Between the slewing bearing of a bomb disposal robot and the turret plate above it, something must fill the gap and carry the arm's load. Heights are in mm from the top face of the bearing's inner ring.

- Inner ring, turning: 160 bore, flat out to 227 diameter, with twelve M10 threads on 184.
- Outer ring, fixed: starts at 228 diameter, with its top at the same height.
- Turret plate: underside at 6, with a 140 centre hole for cables. Its twelve M10 screws run down into the inner ring.
- Tilting moment 1.6 kN m; turning torque 700 N m peak.
- The part must find its own centre on the bearing.
- Every kilogram counts, as the whole robot goes on a tail lift.
- Splashed from outside. 30 a year.

This ring lifts the turret plate 6 mm, so that it clears the fixed outer ring. It is turned from aluminium 7075-T6 in two chuckings, drilled and anodised. It weighs about 0.45 kg, where steel would weigh 1.2.

The outside is 225 mm. That uses nearly all of the inner ring's face but stops 1.5 mm short of the fixed ring all round. The bore is 140 mm, flush with the turret plate's, so the cables meet no step. A lip, 4 mm deep and 159.96 mm across, drops into the bearing's bore and centres the part while the screws go in.

Twelve 11 mm holes let the screws pass. The tilting moment adds at most 4 × 1,600 / (12 × 0.184) = 2.9 kN to one screw. The ring itself is only squeezed between two flat faces, and the turning torque passes through their friction.

The part in build123d (millimetres):

```python
"""Turret spacer."""

import math
from build123d import *

CLEAR = {3: 3.4, 4: 4.5, 5: 5.5, 6: 6.6, 8: 9, 10: 11, 12: 13.5}  # ISO 273
RUN = 0.04  # comes off a shaft that runs or slides in its bore
DECK_Z = 398
DECK_T = 12
BASE_Z = DECK_Z + DECK_T
BASE_T = 15
RECESS = 2
BASE_TOP = BASE_Z + BASE_T
SLEW_Z = BASE_TOP - RECESS
SLEW_RING = dict(bore=160, outside=295, width=35, roller=14, count=12, inner=184, outer=270, thread=10, sink=10.8)
SPACER_D = 225
TURRET_Z = 464
TURRET_BORE = 140
CUT = Mode.SUBTRACT
ALONG = {"X": Vector(1, 0, 0), "Y": Vector(0, 1, 0), "Z": Vector(0, 0, 1)}
ACROSS = {"X": Plane.YZ, "Y": Plane.XZ, "Z": Plane.XY}


def point(axis, spot, height):
    return ACROSS[axis].from_local_coords(tuple(spot)) + ALONG[axis] * height


def at(axis, spot, height, sign=1):
    """A place whose z points along the axis, or against it."""
    turn = {"X": (0, 90 * sign, 0), "Y": (-90 * sign, 0, 0), "Z": (90 - 90 * sign, 0, 0)}[axis]
    return Location(point(axis, spot, height), turn)


def polar(radius, angle, centre=(0, 0)):
    return centre[0] + radius * math.cos(math.radians(angle)), centre[1] + radius * math.sin(math.radians(angle))


def circle_of(count, diameter, start=0, centre=(0, 0)):
    return [polar(diameter / 2, start + 360 * k / count, centre) for k in range(count)]


def outline(corners):
    """A sketch through corners (u, v) or (u, v, radius)."""
    spots, ends = [Vector(c[0], c[1]) for c in corners], []
    for k, corner in enumerate(corners):
        here = spots[k]
        if len(corner) < 3 or not corner[2]:
            ends.append((here, None, here))
            continue
        back, on = (spots[k - 1] - here).normalized(), (spots[(k + 1) % len(spots)] - here).normalized()
        half = math.acos(back.dot(on)) / 2
        reach, rise = corner[2] / math.tan(half), corner[2] / math.sin(half) - corner[2]
        ends.append((here + back * reach, here + (back + on).normalized() * rise, here + on * reach))
    with BuildSketch(mode=Mode.PRIVATE) as sketch:
        with BuildLine():
            for (start, middle, end), following in zip(ends, ends[1:] + ends[:1]):
                if middle is not None:
                    ThreePointArc(start, middle, end)
                if (following[0] - end).length > 1e-6:
                    Line(end, following[0])
        make_face()
    return sketch.sketch


def boss(diameter, axis, spots, start, end, mode=Mode.ADD):
    with Locations(*[at(axis, spot, (start + end) / 2) for spot in spots]):
        Cylinder(diameter / 2, abs(end - start), mode=mode)


def holes(diameter, axis, spots, start, end):
    boss(diameter, axis, spots, start, end, CUT)


def turned(profile, mode=Mode.ADD):
    """Revolves corners (diameter, z) about z; a third number is the chamfer of that corner."""
    spots, corners = [Vector(c[0] / 2, c[1]) for c in profile], []
    for k, corner in enumerate(profile):
        neighbours = (spots[k - 1], spots[(k + 1) % len(spots)])
        corners += [spots[k] + (n - spots[k]).normalized() * corner[2] for n in neighbours] if len(corner) > 2 else [spots[k]]
    revolve(Plane.XZ * outline([(c.X, c.Y) for c in corners]), Axis.Z, mode=mode)


def inner_bolts(size):
    return circle_of(size["count"], size["inner"])


high, pilot = TURRET_Z - SLEW_Z - SLEW_RING["width"], SLEW_RING["bore"] - RUN
with BuildPart() as spacer:
    turned([(TURRET_BORE, -4), (pilot, -4, 1), (pilot, 0), (SPACER_D, 0), (SPACER_D, high), (TURRET_BORE, high)])
    holes(CLEAR[10], "Z", inner_bolts(SLEW_RING), 0, high)

result = spacer.part
```
